- The floor of an outrigger, a welded box on a machine's base. A caster and a levelling foot are fixed to it from below.
- Datum: the base side's outer face (y = 0, outward) and the outrigger's middle (x = 0).
- Box inside: x ±98, y 8 to 98, welded round this part. The part's underside is 88 above the ground.
- Levelling foot: M16 stem at x 70, y 50, screwed up and down by 52 mm in all
- Caster: M16 stem, 25 long, at x -55, y 70, with a 52 mm round seat. Its wheel swivels and touches the ground 25 mm from the stem's axis.
- On two of a machine's four outriggers the x positions are mirrored.
- Either one may carry 2.2 kN: half of 4.4 kN, when an uneven floor leaves two supports.
- Yearly need: 800, for dry food plants

The caster loads this plate harder than the foot does, because its wheel stands off to one side. With the wheel turned inward, the back edge carries 2,200 x 53 / 90 = 1,296 N, which bends the plate with 1,296 x 62 = 80,300 N mm at the stem.

I take a strip 86 mm wide, centred on the stem, less the hole, and leave out the help of the box's cheeks. In 6 mm plate the stress is 80,300 / (69 x 6² / 6) = 194 N/mm², under the 210 or so at which stainless 304 yields. The same sum for 5 mm gives 279.

Six millimetres hold only three turns of an M16 thread, so the two holes are plain, 17 mm, and weld nuts go on top of them.

The plate is a 196 x 90 rectangle that fills the box. It is only laser-cut, with nothing bent or countersunk, so turning it over gives the mirrored positions. One blank serves all four corners.

CAD program (CadQuery, mm):

```python
"""Outrigger sole. Its origin is the middle of its back edge; it is turned over for the other hand."""

import cadquery as cq

CLEAR = {4: 4.5, 5: 5.5, 6: 6.6, 8: 9, 10: 11, 12: 13, 14: 15, 16: 17}
SIDE_T = 2
BASE_BOTTOM = 80
OUTRIGGER_L = 200
OUTRIGGER = [(0, 180), (45, 180), (100, 127), (100, BASE_BOTTOM)]  # out from the side, height
OUTRIGGER_T = 6
OUTRIGGER_BACK_T = 8
FOOT_AT = (70, 50)
CASTER_AT = (-55, 70)
OUTRIGGER_IN = OUTRIGGER_L - 2 * SIDE_T

sole = (
    cq.Workplane("XY")
    .rect(OUTRIGGER_IN, OUTRIGGER[-1][0] - SIDE_T - OUTRIGGER_BACK_T, centered=(True, False))
    .pushPoints([(x, y - OUTRIGGER_BACK_T) for x, y in (FOOT_AT, CASTER_AT)])
    .circle(CLEAR[16] / 2)
    .extrude(OUTRIGGER_T / 2, both=True)
)

result = sole
```
